Two of these hang a coolant radiator under a drone's round arm tube, 40 mm in diameter. The radiator's top lies 30 mm below the tube's axis and has M3 threads, 9 mm deep, 48 mm to either side of it. Full of coolant it weighs about 0.6 kg, and it sees 2 g and constant rotor vibration. Propeller blades stay at least 85 mm above the tube's axis. The clamp is slid on from the tube's end, must then grip without a hole in the tube, and gets wet with pesticide. Yearly need: 400.

At 2 g each clamp carries only about 6 N, so grip and simple making matter more than strength. Ring, foot and ears all lie in one outline, which a laser cuts from 6 mm aluminium plate. Only the screw holes are drilled edgeways afterwards. The piece is tumbled and anodised.

The ring has a 40 mm bore and a 5 mm wall. A 5 mm slit at the top lets one M3 screw close it, clear on one ear and tapped in the other. The ears end 35 mm above the axis, well under the blades.

The foot is 108 mm wide and 6 mm high, with its underside at 30 mm. A tapered web joins it to the ring. The radiator's screws go down through 3.4 mm holes, which leave 1.3 mm of metal on each side in the plate's thickness. They stand outside the ring, so a driver reaches them from above.

CAD program (OpenSCAD, mm):

```openscad
// Radiator clamp. A slit ring on the arm, with a foot for the radiator; y is up.

$fn = 192;

CLEAR_3 = 3.4;
TUBE_D = 40;
RADIATOR_DROP = 30;
RADIATOR_CLAMP_T = 6;
RADIATOR_SCREW_Y = 48;
RADIATOR_FOOT = 6;
SIDES = [1, -1];

PINCH_Z = TUBE_D / 2 + 10;
RING_EARS = 19;
RING_SLIT = 5;

eps = 0.01;

// Centred in x, standing on y = 0.
module rounded_rectangle(w, h, r) {
    offset(r = r) offset(delta = -r)
        translate([-w / 2, 0]) square([w, h]);
}

module radiator_clamp_outline() {
    difference() {
        union() {
            circle(d = TUBE_D + 10);
            translate([0, -RADIATOR_DROP]) {
                rounded_rectangle(2 * RADIATOR_SCREW_Y + 12, RADIATOR_FOOT, 1.5);
                polygon([[-32, 0], [32, 0], [14, 18], [-14, 18]]);
            }
            rounded_rectangle(RING_EARS, PINCH_Z + 5, 2);
        }
        circle(d = TUBE_D);
        translate([-RING_SLIT / 2, 0]) square([RING_SLIT, PINCH_Z + 5 + eps]);
    }
}

difference() {
    linear_extrude(RADIATOR_CLAMP_T, center = true) radiator_clamp_outline();
    translate([0, PINCH_Z, 0]) {
        rotate([0, 90, 0]) cylinder(d = CLEAR_3, h = 12);
        rotate([0, -90, 0]) cylinder(d = 3, h = 12);
    }
    for (s = SIDES)
        translate([s * RADIATOR_SCREW_Y, 0, 0])
            rotate([90, 0, 0]) cylinder(d = CLEAR_3, h = RADIATOR_DROP + eps);
}
```
